For a spray tank's filling mouth on a drone; removed and refitted at every refill.

- Datum: the cap's inner face, z = 0, with the tank below.
- Mouth: HDPE, external thread M90 × 3 from z = −6.6 to −18.1. Above the thread is a plain nose 86 mm across, ending at z = −2.1. The welded foot below starts at z = −23.
- A rubber lip seal, 87.6 mm outside and 1.2 mm thick at its rim, lies against the inner face and must stay in the cap.
- A bought vent valve lets air in as liquid leaves. It snaps into a 6 mm hole in a 3 mm wall.
- Turned by wet, gloved hands; no tools.
- Farm chemicals, sun, and knocks on the ground.
- 8,000 a year.

A cap that runs on an HDPE thread all day should not bind, so I mould it in PP, a different plastic that also stands the chemicals. Plain PP turns brittle in the sun and then cracks when dropped, so the order must name a black, UV-stabilised impact copolymer. The top is 3 mm thick, as the vent valve wants, with its 6 mm hole in the centre.

The skirt is 16.5 mm deep and stops about 6.5 mm above the neck's foot. The M90 × 3 thread is cut on a lathe from the rim up to z = −6. It overlaps the neck's thread by about 10 mm, a little over three turns, which is ample for a lip seal and quick to undo.

Above the thread the bore stays at 86.8 mm. The 87.6 mm seal presses into it and stays with the cap, while the neck's 86 mm nose still enters. About 3 mm of wall remains outside the thread. Twelve ribs, each 3 mm wide, bring the outside to about 103 mm and give a wet glove its grip.

The model, in CadQuery:

```python
"""Filler cap."""

import cadquery as cq

DRAFT = 1
NECK_D = 90
CAP_DEPTH, CAP_RIBS = 16.5, 12
CAP_CORE_D, CAP_RUN_OUT = 86.8, 6  # the thread is cut after moulding, from the rim up to 6 below the inner face


def filler_cap_moulding():
    """z = 0 is the face that presses on the seal."""
    r = NECK_D / 2
    cap = (
        cq.Workplane("XZ")
        .polyline([
            (0, 3),
            (r + 2.7, 3),
            (r + 3.2, -CAP_DEPTH),
            (CAP_CORE_D / 2 + 0.16, -CAP_DEPTH),
            (CAP_CORE_D / 2, 0),
            (0, 0),
        ])
        .close()
        .revolve(360, (0, 0, 0), (0, 1, 0))
        .faces(">Z")
        .edges()
        .fillet(2)
    )
    rib = (
        cq.Workplane("XY", origin=(0, 0, -CAP_DEPTH))
        .placeSketch(cq.Sketch().rect(5, 3).vertices().fillet(1))
        .extrude(CAP_DEPTH, taper=DRAFT)
        .val()
    )
    ribs = (
        cq.Workplane("XY")
        .polarArray(r + 3.8, 0, 360, CAP_RIBS)
        .eachpoint(lambda loc: rib.moved(loc))
    )
    return cap.union(ribs).cut(cq.Workplane("XY").circle(6 / 2).extrude(3))


thread = cq.Workplane("XY", origin=(0, 0, -CAP_RUN_OUT)).circle(NECK_D / 2).extrude(-CAP_DEPTH)

result = filler_cap_moulding().cut(thread)
```
